In a two-channel air console for hand therapy, one body has to join each channel's valves, sensor, relief valve and outlet.

Per channel:
- Air comes from the pump through a check valve, then a fill valve, to a common space. From there it goes to the outlet hose, a pressure sensor and a relief valve, and through an exhaust valve to a silencer.
- Both valves have a base of 22 x 40 mm. On its centre line are two 4 mm passages, 7 mm either side of the middle, and two M3 screws 16 mm either side, which enter the body by 8 mm. An O-ring 5 x 1.5 seals each passage.
- Fittings have G1/8 threads 7 mm long and 14 mm hexagons. The sensor's is M5 x 6. Those under pressure sit on 1 mm copper rings.

Common to both:
- The body stands on a 1.5 mm deck, 252 mm wide, held from below by M4 x 10 screws. The relief valves, 26 mm long, must stay over the deck.
- A blocked pump reaches 1 bar. The channels must never connect.
- 600 a year.

The four valves set the size: 40 mm deep like their bases, and 156 mm long with an outlet port beyond each outer valve. I saw it from aluminium flat bar, mill the valves' face to a height of 28 mm, and drill and tap the rest. At 600 a year a casting would still need all these holes machined.

Each channel has one 8.8 mm gallery, drilled from its end and stopped 10 mm short of the middle, so nearly 17 mm of metal parts the channels. One passage of each valve drops into the gallery, the other into a port in the rear face. About 4 mm stays between port and gallery.

The outlet port stands 20 mm from the fill valve's middle, so a 14 mm hexagon clears the valve by 0.9 mm in any position. O-ring seats are 8 mm wide and 1.15 mm deep, which squeezes the ring by 23%. The sawn ends are spot-faced to 15 mm for the copper rings. With relief valves fitted it spans about 209 mm.

CAD program (CadQuery, mm):

```python
"""Valve block."""

import math
import cadquery as cq

SIDES = (-1, 1)


def tan(degrees):
    return math.tan(math.radians(degrees))


BLOCK_L = 156
BLOCK_W = 40
BLOCK_H = 28
GALLERY_Y, GALLERY_Z, GALLERY_END, PORT_DEEP = -7, 9, 10, 17  # one gallery for each channel, drilled from its end
SPOT_D, SPOT_DEEP = 15, 0.5  # seats for the sealing rings in the sawn ends
EXHAUST_X, TAP_X, FILL_X, RISER_X, BLOCK_SCREWS = 13, 28, 43, 63, [(side * 62, 11) for side in SIDES]
VALVE_XS = (-FILL_X, -EXHAUST_X, EXHAUST_X, FILL_X)
VALVE_SCREWS = 16
VALVE_BORE = 4
SEAL_D = 8
SEAL_SEAT = 1.15
G18 = 9.728
G18_CORE = 8.8
BLOCK_TAPS = {G18: 10, 3: 10, 4: 11, 5: 9}  # thread: depth, three pitches or more past the end of what is screwed in
RING_T = 1


def block_holes():
    """Mouth, way in, drill, depth, thread and its depth of each hole in the valve block."""
    rear, down, holes = BLOCK_W / 2, (0, 0, -1), []
    for side in SIDES:
        holes.append(((side * BLOCK_L / 2, GALLERY_Y, GALLERY_Z), (-side, 0, 0), G18_CORE, BLOCK_L / 2 - GALLERY_END, G18, BLOCK_TAPS[G18] + SPOT_DEEP - RING_T))
        holes.append(((side * RISER_X, GALLERY_Y, BLOCK_H), down, G18_CORE, BLOCK_H - GALLERY_Z - 2, G18, BLOCK_TAPS[G18]))
        holes.append(((side * TAP_X, rear, GALLERY_Z), (0, -1, 0), 4.2, rear - GALLERY_Y, 5, BLOCK_TAPS[5]))
    for x in VALVE_XS:
        holes.append(((x, rear, GALLERY_Z), (0, -1, 0), G18_CORE, PORT_DEEP, G18, BLOCK_TAPS[G18]))
        for side in SIDES:
            holes.append(((x, side * GALLERY_Y, BLOCK_H), down, VALVE_BORE, BLOCK_H - GALLERY_Z, 0, 0))
            holes.append(((x, side * VALVE_SCREWS, BLOCK_H), down, 2.5, BLOCK_TAPS[3] + 2, 3, BLOCK_TAPS[3]))
    return holes + [((x, y, 0), (0, 0, 1), 3.3, BLOCK_TAPS[4] + 3, 4, BLOCK_TAPS[4]) for x, y in BLOCK_SCREWS]


block = cq.Workplane("XY").box(BLOCK_L, BLOCK_W, BLOCK_H, centered=(True, True, False))
for mouth, way, drill, deep, thread, thread_deep in block_holes():
    mouth, way = cq.Vector(*mouth), cq.Vector(*way)
    block = block.cut(cq.Solid.makeCylinder(drill / 2, deep, mouth, way))
    block = block.cut(cq.Solid.makeCone(drill / 2, 0, drill / 2 / tan(70), mouth + way * deep, way))
    if thread:
        block = block.cut(cq.Solid.makeCylinder(thread / 2, thread_deep, mouth, way))

block = (
    block.copyWorkplane(cq.Workplane("XY", origin=(0, 0, BLOCK_H)))
    .pushPoints([(x, side * GALLERY_Y) for x in VALVE_XS for side in SIDES])
    .hole(SEAL_D, SEAL_SEAT)  # O-ring 5 x 1.5
)
for side in SIDES:
    end = cq.Plane(origin=(side * BLOCK_L / 2, GALLERY_Y, GALLERY_Z), xDir=(0, 1, 0), normal=(side, 0, 0))
    block = block.copyWorkplane(cq.Workplane(end)).pushPoints([(0, 0)]).hole(SPOT_D, SPOT_DEEP)

result = block
```
